A brace's ratchet has two identical pawls, one turned over, for right and left drive. Origin: wheel centre.

- Wheel: 25 mm across, eight notches 5.5 mm wide with parallel flanks, floor at 10 mm radius, 1 mm corner radii. The working notch lies at 67.5 degrees from X.
- Pivot: a fixed 3 mm dowel at X = 14.5, Y = 8.25, in a slot 9 mm wide.
- A flat spring-loaded bar, square to X with its face at X = 18.9, presses toward the wheel. It can back off 2.1 mm. It must both drop the pawl into its notch and hold it parked when a thumb has swung it out.
- The housing's side is at Y = 13.25; the thumb works outside it.
- Drive: 25 N m, taken on the flank farther from the pivot. Load must not throw the pawl out.
- Greased, no seals. 10,000 a year, cheaply.

Everything this pawl does lies in one outline, so it can be pressed from steel powder at full thickness, sintered and hardened to 40 HRC. At 10,000 a year that avoids milling each profile. It is 8.6 mm thick, with 0.4 mm of play in the slot.

The nose has a face parallel to the notch's flank, with 0.3 mm of clearance. The load, 25,000/11.75 = 2.1 kN, passes about 1.4 mm inside the pivot and so draws the nose deeper.

The heel's flat stands 4.4 mm from the pivot, where the bar rests when the pawl is down. Swinging the pawl out pushes the heel's corner past centre and lifts the bar about 1.4 mm. At 85 degrees a second flat meets the bar and holds the pawl parked.

A serrated lobe of 2.8 mm radius stands about 3 mm outside the housing for the thumb. The hub leaves 1.5 mm of wall round the 3.15 mm hole.

The model, in OpenSCAD:

```openscad
// Pawl.

$fn = 96;

WHEEL_D = 25;
TEETH = 8;
NOTCH_W = 5.5;
NOTCH_AT = 1.5 * 360 / TEETH;  // the notch that a pawl drops into
PIVOT = [14.5, 8.25];

PAWL_W = 8.6;
LOBE_AT = 15;
LOBE_R = 2.8;
SERRATIONS = 6;
SERRATION_STEP = 21;

PAWL_HOLE = 3.15;  // pawls, pins and bar are greased
HUB_R = 3.1;
HEEL = 4.4;
HEEL_R = 0.5;
PARK = 85;

BACKLASH = 0.3;
NOSE_R = 1;
NOSE_TIP = 9.5;
BACK_R = 2.2;
BELLY_R = 4;

function polar(radius, degrees) = radius * [cos(degrees), sin(degrees)];

function in_notch(up, across) = polar(up, NOTCH_AT) + polar(across, NOTCH_AT + 90) - PIVOT;

function arc(centre, radius, start, end) =
    let (steps = ceil(abs(end - start) / 360 * $fn))
    [for (i = [0 : steps]) centre + polar(radius, start + (end - start) * i / steps)];

// The arc that rounds a corner, convex or concave, of a counterclockwise outline.
function rounded(before, corner, after, radius) =
    let (
        u = (before - corner) / norm(before - corner),
        v = (after - corner) / norm(after - corner),
        half = acos(u * v) / 2,
        centre = corner + (u + v) / norm(u + v) * radius / sin(half),
        spoke = corner + u * radius / tan(half) - centre,
        start = atan2(spoke.y, spoke.x)
    )
    arc(centre, radius, start, start + sign(cross(v, u)) * (180 - 2 * half));

// About the pivot, with the nose down in its notch.
module pawl_profile() {
    face = NOTCH_W / 2 - BACKLASH;
    tip = in_notch(NOSE_TIP, face);
    brow = in_notch(LOBE_AT, face);
    lobe = in_notch(LOBE_AT, face - LOBE_R);
    belly = in_notch(WHEEL_D / 2 + 0.35, -NOTCH_W / 2);
    throat = polar(HUB_R, 235);
    heel = [HEEL, HEEL / 2];
    corner = [HEEL, HEEL * tan(PARK / 2)];
    rise = (lobe - corner) * polar(1, PARK);  // of the lobe's centre above the back
    back = lobe + polar(LOBE_R, PARK - 90 - asin(rise / LOBE_R));  // lies under the bar when the pawl is parked

    // The fillet between the back and the lobe
    nook_at = PARK - 90 + asin((BACK_R - rise) / (LOBE_R + BACK_R));
    nook = lobe + polar(LOBE_R + BACK_R, nook_at);

    difference() {
        union() {
            polygon(concat(
                rounded(brow, tip, belly, NOSE_R),
                rounded(tip, belly, throat, BELLY_R),
                [throat, polar(HUB_R, -40), heel],
                rounded(heel, corner, back, HEEL_R),
                arc(nook, BACK_R, PARK + 180, nook_at + 180),
                // starts where the fillet ends
                [for (i = [1 : $fn / 2])
                    lobe + polar(LOBE_R, nook_at + (NOTCH_AT + 90 - nook_at) * i / ($fn / 2))]
            ));
            circle(r = HUB_R);
        }

        // serrations
        for (i = [0 : SERRATIONS - 1])
            translate(lobe + polar(LOBE_R, 40 + i * SERRATION_STEP))
                circle(r = 0.3);

        circle(d = PAWL_HOLE);
    }
}

module pawl() {
    linear_extrude(height = PAWL_W, center = true)
        pawl_profile();
}

pawl();
```
